- Fixed part of the right foreplane on a target drone; it also carries the elevator. Stations are mm aft of the nose tip; y is from the centreline.
- It slides onto a 10 mm metal rod at station 497 that reaches y 330. A 10 mm dowel at 575, glued into it as far as y 132, sets its angle. A screw inside the body locks the dowel, and so holds the foreplane on.
- The body's side is curved, at about y 101.
- The elevator spans y 106 to 400. Its hinge line is at 605 (y 95) and sweeps forward 10°. Hinge shanks, 3 mm thick and 13 mm deep, sit at y 150, 250 and 350. At the root, the elevator's 15 mm boss turns about the hinge line, to 39 mm along it from y 95.
- Area with elevator at least 0.05 m²; tip no further out than y 520.
- Lift up to 100 N. Sun and rain.
- 150 a year.

Deep rod holes, hinge holes and hollow cells in one tapered panel suit printing, and 150 a year doesn't pay for a mould. ASA stands sunlight.

The panel reaches y 465. Its chord tapers from 214 to 98 mm and its thickness from 24 to 12 mm, which gives 0.056 m² outside the body, with the elevator. It is printed standing on its tip. Two cells with 1.3 mm walls open toward the body, so they need no support inside.

The layers then lie across the span, the weak way for bending. The metal rod takes that into the body, but within the panel it is the softer of the two, so the walls carry a share. Even the whole of it, 100 N at 160 mm from the body or 16 N·m, would put only about 4 MPa in them, and printed ASA bears 15 MPa or more across its layers. Beyond the rod's end at y 330 about 28 N acts at 64 mm. That is 1.8 N·m, or roughly 1 MPa in the walls.

A 15 mm wide web surrounds the rod's 10.3 mm hole. The rear edge stops 1 mm ahead of the hinge line, with a notch for the boss. The root follows the body's curve with a 0.5 mm gap, which widens to about 1.3 mm at the top of the thickest part, where the panel ends flat at y 98.

The part in build123d (millimetres):

```python
"""Starboard canard."""

import math
from collections import namedtuple
from build123d import *

STARBOARD = 1
BOND = 0.1
PRINT_PLAY = 0.3
HULL = [(8, 12, 12, 12, 2, 2), (20, 20, 19, 19, 2, 2), (50, 37, 34, 32, 2, 2.1), (100, 58, 53, 49, 2, 2.2), (170, 80, 72, 67, 2.1, 2.3),
        (270, 99, 87, 81, 2.2, 2.4), (370, 105, 92, 85, 2.3, 2.4), (460, 105, 92, 85, 2.3, 2.4), (700, 105, 92, 87, 2.3, 2.6), (860, 105, 92, 97, 2.3, 3.2),
        (990, 105, 92, 111, 2.3, 3.7), (1160, 105, 92, 117, 2.3, 3.8), (1320, 105, 92, 117, 2.3, 3.8), (1735, 105, 92, 107, 2.3, 3.8), (1790, 102, 89, 104, 2.3, 3.7),
        (1835, 94, 80, 101, 2.3, 3.5)]
NOSE_JOINT = 370
BELLY_DRAFT = 2.6
HATCH_X = (650, 1060, 1550)
KEEL_Y = 54
ROOT_GAP = 0.5
PIN_D = 10
PIN_GROOVE_AT = 9
COLLAR = (20, 10)
CANARD_HINGE_LINE = (605, 95, 10)
HINGE_GAP = 1
END_GAP = 2.5
ELEVATOR_SPAN = (106, 400)
ELEVATOR_HINGES = (150, 250, 350)
SMALL_HINGE = (3, 13)
CANARD_Z, CANARD_ROOT_Y, CANARD_TIP_Y = 31, CANARD_HINGE_LINE[1], 465
CANARD_ROOT, CANARD_TIP, CANARD_EDGE = (466, 680, 24), (458, 556, 12), 0.7
CANARD_WALL, CANARD_CELL_END, CANARD_LAND_Y = 1.3, 440, 98
CANARD_SPAR_X, CANARD_SPAR_D, CANARD_SPAR_LENGTH = 497, 10, 660  # it floats between the floors of its holes
DOWEL_X, DOWEL_LENGTH = 575, 80  # its groove takes the screw that locks it inside the body
SADDLE_Y = 66
BOSS_SPAN = (9, 39)
BOSS_NOTCH = 11
X = Vector(1, 0, 0)
Y = Vector(0, 1, 0)
UNDER = (Align.CENTER, Align.CENTER, Align.MAX)
Hole = namedtuple("Hole", "place d depth")  # from the place's origin, along its -z


def steps(a, b, count, power=1):
    return [a + (b - a) * (k / count) ** power for k in range(count + 1)]


def between(a, b, f):
    return tuple(u + (v - u) * f for u, v in zip(a, b))


def eased(rows, x):
    """The row at x, on curves through the given rows that never overshoot them."""
    k = max(0, min(sum(row[0] <= x for row in rows) - 1, len(rows) - 2))

    def rate(i, j):
        return (rows[i + 1][j] - rows[i][j]) / (rows[i + 1][0] - rows[i][0])

    def slope(i, j):
        if i in (0, len(rows) - 1):
            return rate(min(i, len(rows) - 2), j)
        p, q = rate(i - 1, j), rate(i, j)
        return 2 * p * q / (p + q) if p * q > 0 else 0

    h = rows[k + 1][0] - rows[k][0]
    t = (x - rows[k][0]) / h
    return [(1 + 2 * t) * (1 - t) ** 2 * rows[k][j] + t * (1 - t) ** 2 * h * slope(k, j) + t * t * (3 - 2 * t) * rows[k + 1][j] + t * t * (t - 1) * h * slope(k + 1, j)
            for j in range(1, len(rows[0]))]


def normal(surface, u, v):
    return (surface(u + 1e-4, v) - surface(u - 1e-4, v)).cross(surface(u, v + 0.05) - surface(u, v - 0.05)).normalized()


def inset(surface, u, v, depth, axis):
    """The point that lies depth under a surface, in the same section across axis."""
    out = normal(surface, u, v)
    flat = out - axis * out.dot(axis)
    return surface(u, v) - flat * (depth / flat.length ** 2)


def curve(points):
    return Edge.make_spline([Vector(p) for p in points], parameters=list(range(len(points))))


def closed(points, *more):
    """A curve through the points, closed by straight lines through more."""
    return Wire([curve(points), *Wire.make_polygon([points[-1], *more, points[0]], close=False).edges()])


def facing(at, out, x=None):
    """A place with its z along out, and its x as near to x as can be."""
    out = Vector(out).normalized()
    x = Vector(x) if x is not None else X if abs(out.X) < 0.9 else Y
    return Plane(at, x_dir=x - out * x.dot(out), z_dir=out).location


def drill(holes):
    for hole in holes:
        with Locations(hole.place):
            Cylinder(hole.d / 2, hole.depth, align=UNDER, mode=Mode.SUBTRACT)


def across(x):
    """A frame's place: its x to starboard, its y up, its thickness aft."""
    return Plane.YZ.offset(x).location


def hull_surface(turn, x):
    """turn: 0 the starboard seam, 0.5 the crown, 1 the port seam, 1.5 the keel."""
    half, top, depth, n_top, n_bottom = eased(HULL, x)
    c, s = math.cos(turn * math.pi), math.sin(turn * math.pi)
    n, high = (n_top, top) if s >= 0 else (n_bottom, depth)
    r = (abs(c) ** n + abs(s) ** n) ** (-1 / n)
    z = high * r * s
    return Vector(x, (half + min(z, 0) * math.tan(math.radians(BELLY_DRAFT))) * r * c, z)


def hull_arc(x, depth, upper):
    """Points from seam to seam, depth under the skin."""
    points = [inset(hull_surface, t + (not upper), x, depth, X) for t in steps(0, 1, 24)]
    return [Vector(p.X, p.Y, p.Z if 0 < k < 24 else 0) for k, p in enumerate(points)]


def hull_face(x, depth, thick=0):
    """The section that fits depth under the skin from x to x + thick."""
    halves = [[min((p.Y, p.Z), (q.Y, q.Z), key=lambda v: math.hypot(*v)) for p, q in zip(hull_arc(x, depth, upper), hull_arc(x + thick, depth, upper))]
              for upper in (True, False)]
    return Face(Wire([curve(halves[0]), curve(halves[1])]))


def naca(u):
    """Half thickness of a section 1 thick, at the fraction u of its chord."""
    return 5 * (0.2969 * math.sqrt(u) - 0.126 * u - 0.3516 * u ** 2 + 0.2843 * u ** 3 - 0.1036 * u ** 4)


def foil(section, s, edge):
    """Station and height at s, the signed root of the chord fraction."""
    lead, trail, thick = section
    return lead + (trail - lead) * s * s, math.copysign(thick * naca(s * s) + edge * s * s, s)


def foil_wire(section, span, edge):
    return closed([(x, span, z) for x, z in (foil(section, s, edge) for s in steps(-1, 1, 40))])


def canard_section(y):
    return between(CANARD_ROOT, CANARD_TIP, (y - CANARD_ROOT_Y) / (CANARD_TIP_Y - CANARD_ROOT_Y))


def hinge_x(line, y):
    return line[0] - (y - line[1]) * math.tan(math.radians(line[2]))


def on_hinge(line, y, side=STARBOARD):
    """A place on a hinge line: its x aft, its y along the line to starboard."""
    return Pos(hinge_x(line, y), side * y, 0) * Rot(0, 0, side * line[2])


CANARD = Pos(0, 0, CANARD_Z)
PIN_FROM, DOWEL_FROM = [wall - BOND - COLLAR[1] / 2 - PIN_GROOVE_AT for wall in (KEEL_Y, SADDLE_Y)]
mirrored = False

root, line = CANARD_ROOT_Y - 8, CANARD_HINGE_LINE
bay_end, web = ELEVATOR_SPAN[1] + END_GAP, CANARD_SPAR_D / 2 + 2.5
rooms = [foil_wire((lead + 3, trail, thick - 2 * CANARD_WALL), y, 0.1) for y in (root - 1, CANARD_TIP_Y) for lead, trail, thick in [canard_section(y)]]
with BuildPart() as cells:
    add(Solid.make_loft(rooms, ruled=True))
    with BuildSketch():
        Polygon((CANARD_ROOT[0] + 6, root), (CANARD_SPAR_X - web, root), (CANARD_SPAR_X - web, CANARD_CELL_END), (CANARD_ROOT[0] + 2, CANARD_CELL_END), align=None)
        Polygon((CANARD_SPAR_X + web, root), (DOWEL_X - web, root), (DOWEL_X - web, ELEVATOR_HINGES[0]),
                (hinge_x(line, CANARD_CELL_END) - SMALL_HINGE[1] - 4, CANARD_CELL_END), (CANARD_SPAR_X + web, CANARD_CELL_END), align=None)
    extrude(amount=CANARD_Z, both=True, mode=Mode.INTERSECT)
with BuildPart() as panel:
    loft([Face(foil_wire(canard_section(y), y, CANARD_EDGE)) for y in (CANARD_LAND_Y, CANARD_TIP_Y)], ruled=True)
    add(cells.part, mode=Mode.SUBTRACT)
    extrude(CANARD.inverse() * across(NOSE_JOINT) * hull_face(HATCH_X[0], -ROOT_GAP), amount=CANARD_ROOT[1], dir=X, mode=Mode.SUBTRACT)
    with BuildSketch():
        Polygon((hinge_x(line, root) - HINGE_GAP, root), (CANARD_ROOT[1] + 10, root), (CANARD_ROOT[1] + 10, bay_end), (hinge_x(line, bay_end) - HINGE_GAP, bay_end), align=None)
        with Locations(on_hinge(line, CANARD_ROOT_Y)):
            Rectangle(2 * BOSS_NOTCH, 2 * (BOSS_SPAN[1] + END_GAP))
    extrude(amount=CANARD_Z, both=True, mode=Mode.SUBTRACT)
    drill([Hole(facing((CANARD_SPAR_X, root, 0), -Y), CANARD_SPAR_D + PRINT_PLAY, CANARD_SPAR_LENGTH / 2 + 0.5 - root),
           Hole(facing((DOWEL_X, root, 0), -Y), PIN_D + PRINT_PLAY, DOWEL_FROM + DOWEL_LENGTH + 1 - root),
           *(Hole(on_hinge(line, y) * facing((0, 0, 0), X), SMALL_HINGE[0] + PRINT_PLAY, SMALL_HINGE[1] + 1) for y in ELEVATOR_HINGES)])
    if mirrored:
        mirror(about=Plane.XZ, mode=Mode.REPLACE)

result = panel.part
```
